This part turns a leadscrew's rotation into the stroke of a tiny servo, pulling a pushrod of 0.4, 0.5 or 0.6 mm wire with 0.78 N either way; 100,000 are needed a year. Take the board's surface under the part's middle as datum, X pointing back along the bronze screw, whose axis is at Z 2.4 with a 1.0 mm thread of 0.3 mm lead that starts 0.5 mm behind the front wall. The nylon guide is 14.7 mm long inside for a travel of 9.1 mm, 2.7 mm wide up to Z 1.5, 2.1 mm wide up to Z 3.35 with its upper corners rounded to 0.5 mm, then a 1.1 mm slot up to its top at Z 3.8; below, contact strips lie within 0.85 mm of the centreline, and a springy wiper, 1.4 mm wide and 0.05 thick with a 0.6 mm hole at X -1.7, must hang with its upper face at Z 0.6.

It has to be nut, guide shoe and pushrod horn at once. Acetal runs well on greased bronze, and moulding gives the stepped shape; the thread is tapped afterwards.

At 4.4 mm long it leaves 0.6 mm to the walls at each end of travel. The wire attaches at Z 4.6, so the pull tips the part with 0.78 x 2.2 = 1.7 N·mm. The foot takes that: 2.6 mm wide, with 0.03 mm to the ledges above and the board below. Body and fin keep 0.1 mm or more each side and run free. Two runners, 0.25 mm wide, land 0.2 mm outside the strips.

A relief 1.2 mm across and 0.4 deep, with its cone, lets the front reach the wall past the end of the screw's thread, and stores grease. Between the runners a 1.45 mm channel keeps the wiper straight, and a 0.5 mm peg is heat-staked over it. The fin's three holes are 0.5, 0.6 and 0.7 mm, each 0.1 over its wire.

The part in OpenSCAD (millimetres):

```openscad
// Slider.

$fn = 96;
eps = 0.01;

AXIS_H = 2.4;
SLOT_W = 1.1;
FOOT_WAY_W = 2.7;
FOOT_WAY_H = 1.5;
BODY_WAY_W = 2.1;
BODY_WAY_H = 3.35;
BODY_WAY_R = 0.5;
FOOT_PLAY = 0.1;  // the foot guides the slider: its play across,
FOOT_GAP = 0.03;  // and its gap to the ledges above and the board below
SLIDE_PLAY = 0.2;  // round body and fin, which run free
THREAD_D = 1;
SLIDER_L = 4.4;
SLIDER_EDGE_R = 0.1;
FOOT_Z = 0.6;
RUNNER_W = 0.25;  // the runners bear on the board 0.2 outside the strips
RUNNER_TOP = 0.2;
RELIEF_D = 1.2;  // it passes over the thread's run-out, holds the grease and ends in a lead-in cone
RELIEF_L = 0.4;
FOOT_W = FOOT_WAY_W - FOOT_PLAY;
FOOT_TOP = FOOT_WAY_H - FOOT_GAP;
BODY_W = BODY_WAY_W - SLIDE_PLAY;
BODY_TOP = BODY_WAY_H - SLIDE_PLAY / 2;
FIN_W = SLOT_W - SLIDE_PLAY;
FIN_TOP = 5.6;
FIN_CORNER_R = 1;
FIN_EDGE_R = 0.3;
ROD_HOLES = [0.5, 0.6, 0.7];  // for pushrod wire
ROD_PITCH = 1.2;
ROD_H = 4.6;
PEG_X = -1.7;
PEG_D = 0.5;
STAKE_D = 0.9;
STAKE_H = 0.25;
WIPER_T = 0.05;
WIPER_W = 1.4;
WIPER_WAY_W = WIPER_W + 0.05;  // the channel under the slider, which holds it in line


// A rectangle standing on the x axis, with its top corners rounded.
module standing(w, h, r) {
    step = 360 / $fn;
    polygon(concat(
        [[-w / 2, 0], [w / 2, 0]],
        [for (a = [0 : step : 90]) [w / 2 - r + r * cos(a), h - r + r * sin(a)]],
        [for (a = [90 : step : 180]) [-w / 2 + r + r * cos(a), h - r + r * sin(a)]]
    ));
}

// That rectangle as a bar along z, with the edges of both ends rounded, except at the bottom.
module rounded_bar(w, h, l, corner_r, edge_r) {
    hull()
        for (a = [0 : 360 / $fn : 90]) {
            inset = edge_r * (1 - cos(a));
            linear_extrude(l - 2 * edge_r * (1 - sin(a)), center = true)
                standing(w - 2 * inset, h - inset, corner_r - inset);
        }
}

// A box centred on the z axis, standing on z = 0.
module standing_box(l, w, h) {
    translate([-l / 2, -w / 2, 0])
        cube([l, w, h]);
}

// The room under the slider: between the runners it clears the strips, and above that it is the wiper's channel.
module slider_underside() {
    standing_box(SLIDER_L + 2 * eps, FOOT_W - 2 * RUNNER_W, RUNNER_TOP);
    standing_box(SLIDER_L + 2 * eps, WIPER_WAY_W, FOOT_Z);
}

// The relief, its lead-in cone, and a bore of that size.
module slider_bore(d) {
    front = -SLIDER_L / 2;
    cone_l = (RELIEF_D - d) / 2;
    translate([0, 0, AXIS_H])
        rotate([0, 90, 0])
            rotate_extrude()
                polygon([
                    [0, front - eps],
                    [RELIEF_D / 2, front - eps],
                    [RELIEF_D / 2, front + RELIEF_L],
                    [d / 2, front + RELIEF_L + cone_l],
                    [d / 2, -front + eps],
                    [0, -front + eps]
                ]);
}

// Foot, body and fin, with the pushrod holes and a bore of that size.
module slider_body(bore) {
    difference() {
        union() {
            translate([0, 0, FOOT_GAP])
                rotate([90, 0, 90]) {
                    rounded_bar(FOOT_W, FOOT_TOP - FOOT_GAP, SLIDER_L, SLIDER_EDGE_R, SLIDER_EDGE_R);
                    rounded_bar(BODY_W, BODY_TOP - FOOT_GAP, SLIDER_L, BODY_WAY_R - SLIDE_PLAY / 2, SLIDER_EDGE_R);
                }
            translate([0, 0, AXIS_H])
                rotate([90, 0, 0])
                    rounded_bar(SLIDER_L, FIN_TOP - AXIS_H, FIN_W, FIN_CORNER_R, FIN_EDGE_R);
        }
        slider_underside();
        for (k = [0 : len(ROD_HOLES) - 1])
            translate([(k - 1) * ROD_PITCH, 0, ROD_H])
                rotate([90, 0, 0])
                    cylinder(d = ROD_HOLES[k], h = 2 * FIN_W, center = true);
        slider_bore(bore);
    }
}

union() {
    slider_body(THREAD_D);
    // A peg, heat-staked over the wiper
    translate([PEG_X, 0, FOOT_Z - WIPER_T]) {
        translate([0, 0, -eps])
            cylinder(d = PEG_D, h = WIPER_T + 2 * eps);
        translate([0, 0, -STAKE_H])
            cylinder(d = STAKE_D, h = STAKE_H);
    }
}
```
